Students set a microscope's fine focus with this knob, one at each end of a shaft. A full turn moves the stage 0.2 mm. In mm, Z runs outward from the inner end of the knob's brass insert.

- Show stage movement in equal divisions of 2.5 µm or less.
- The insert is a knurled bush, 7 across, from Z 0 to 13. It must neither turn nor shift in the knob.
- An M2 set screw, 5 long, enters the insert radially at Z 8. It is fitted and tightened with the knob in place.
- Behind the knob, the larger coarse knob has a recess 33 across. Its rim and the screw heads in it reach Z 2.0. The heads extend to radius 15.8 and should be hidden.
- Starting torque 14 N mm; 20 N at the rim must do no harm.
- Wiped with 70% ethanol; 5 to 40 °C.
- 8,000 a year.

At 0.2 mm a turn, 2.5 µm needs at least 80 divisions. I use 100, so each is 2 µm and easy to count. On a 32.4 mm rim the marks lie 32.4 x π/100 = 1.0 mm apart, still readable. They are grooves 0.15 mm deep, moulded with the knob, so wiping can't remove them. As drawn, they have no index to be read against and so show no movement: the coarse knob beside them is unmarked. Before the knobs are made, I ask the coarse knob's designer for four radial grooves, 0.5 mm wide and 0.2 mm deep, moulded across the rim of its recess, 90° apart. The coarse knob turns too, and a single line could end up underneath. With 25 divisions from one line to the next, all four read alike. My marks run to the edge next to that rim.

The fine knob's own rim covers the screw heads behind it. It starts at 2.6 mm and clears them by 0.6 mm. Turning takes 14/16.2 = 0.9 N.

Moulded ABS suits 8,000 a year. The knob is a hollow cup with walls of about 2.3 mm and a 2.2 mm end, tapering outward from the stand so it leaves the mould. Twenty flutes give grip.

A central boss holds the insert. Its bore is drilled to 6.9 mm after moulding, for 0.1 mm of press on the knurl over 10.4 mm. A 2.4 mm cross hole through skirt and boss lets the M2 screw and its key in from outside.

CAD program (build123d, mm):

```python
"""Fine knob."""

from collections import namedtuple
from math import radians, tan
from build123d import *

DRAFT = 0.6
INSERT_D = 7
INSERT_L = 13
CUT = Mode.SUBTRACT
UP = (0, 0, 1)
DOWN = (0, 0, -1)
FRONT = (0, -1, 0)


def slope(angle):
    return tan(radians(angle))


def facing(at, way):
    return Location(Plane(at, z_dir=way))


def disc(d, z0, z1, at=(0, 0), draft=0, mode=Mode.ADD, on=Location()):
    """A round boss or hole, d across at z0 and narrowing by the draft toward z1."""
    plane, h = Plane(on * facing((*at, z0), UP if z1 > z0 else DOWN)), abs(z1 - z0)
    add(Solid.make_cone(d / 2, d / 2 - h * slope(draft), h, plane) if draft else Solid.make_cylinder(d / 2, h, plane), mode=mode)


def outline(*corners):
    """A polygon; a third number rounds its corner."""
    with BuildSketch() as sketch:
        Polygon(*[c[:2] for c in corners], align=None)
        for x, y, r in (c for c in corners if len(c) == 3 and c[2]):
            fillet(sketch.vertices().sort_by_distance((x, y, 0))[0], r)
    return sketch.sketch


def turn(*profile, mode=Mode.ADD):
    """Revolves a section of (diameter, z) corners about z."""
    revolve((Plane.XZ * outline(*[(d / 2, *rest) for d, *rest in profile])).face(), Axis.Z, mode=mode)


def flutes(d0, z0, d1, z1, angles, cutter, depth):
    """Round grooves along a moulded cone."""
    run = Vector((d1 - d0) / 2, 0, z1 - z0)
    groove = Solid.make_cone(cutter / 2, cutter / 2 + run.length * slope(DRAFT), run.length, Plane(((d0 + cutter) / 2 - depth, 0, z0), z_dir=run))
    add([Rot(Z=a) * groove for a in angles], mode=CUT)


PITCH = {2: 0.4, 2.5: 0.45, 3: 0.5, 4: 0.7, 5: 0.8}
Bore = namedtuple("Bore", "kind d depth way at pitch sink")


def holes(kind, d, depth, way, *places, pitch=0, sink=0):
    """Holes to drill, ream or tap; sink is the diameter of a countersink."""
    return [Bore(kind, d, depth, tuple(way), tuple(at), pitch or (PITCH[d] if kind == "tap" else 0), sink) for at in places]


def drill(bores):
    tools = []
    for b in bores:
        r, core, deep = b.d / 2, (b.d - b.pitch) / 2, b.depth + 3 * b.pitch
        mouth = [(b.sink / 2 + 0.5, -0.5), (r, b.sink / 2 - r)] if b.sink else [(r, -0.5)]
        section = dict.fromkeys([(0, -0.5), *mouth, (r, b.depth), (core, b.depth), (core, deep), (0, deep + 0.6 * core)])
        tools.append(facing(b.at, b.way) * Solid.revolve(Face(Wire.make_polygon([(x, 0, z) for x, z in section])), 360, Axis.Z))
    if tools:
        add(tools, mode=CUT)


FINE_KNOB_HOLES = holes("drill", INSERT_D - 0.1, INSERT_L - 2.6, UP, (0, 0, 2.6)) + holes("drill", 2.4, 13.5, FRONT, (0, 16.2, 8))
drilled = True

with BuildPart() as knob:
    turn((32.4, 2.6), (32.2, 6), (28.6, 22.2, 1), (0, 22.2), (0, 20), (24.4, 20), (27.6, 6), (27.8, 2.6))
    flutes(32.1, 6.5, 28.5, 22.6, range(0, 360, 18), 2.2, 0.6)
    flutes(32.4, 2.6, 32.05, 8.5, [3.6 * k for k in range(100)], 0.35, 0.15)  # 100 divisions of 2 microns
    disc(11, 21, 2.6, draft=DRAFT)
    disc(INSERT_D - 0.6, 2.6, 20, draft=1, mode=CUT)
    drill(FINE_KNOB_HOLES if drilled else [])

result = knob.part
```
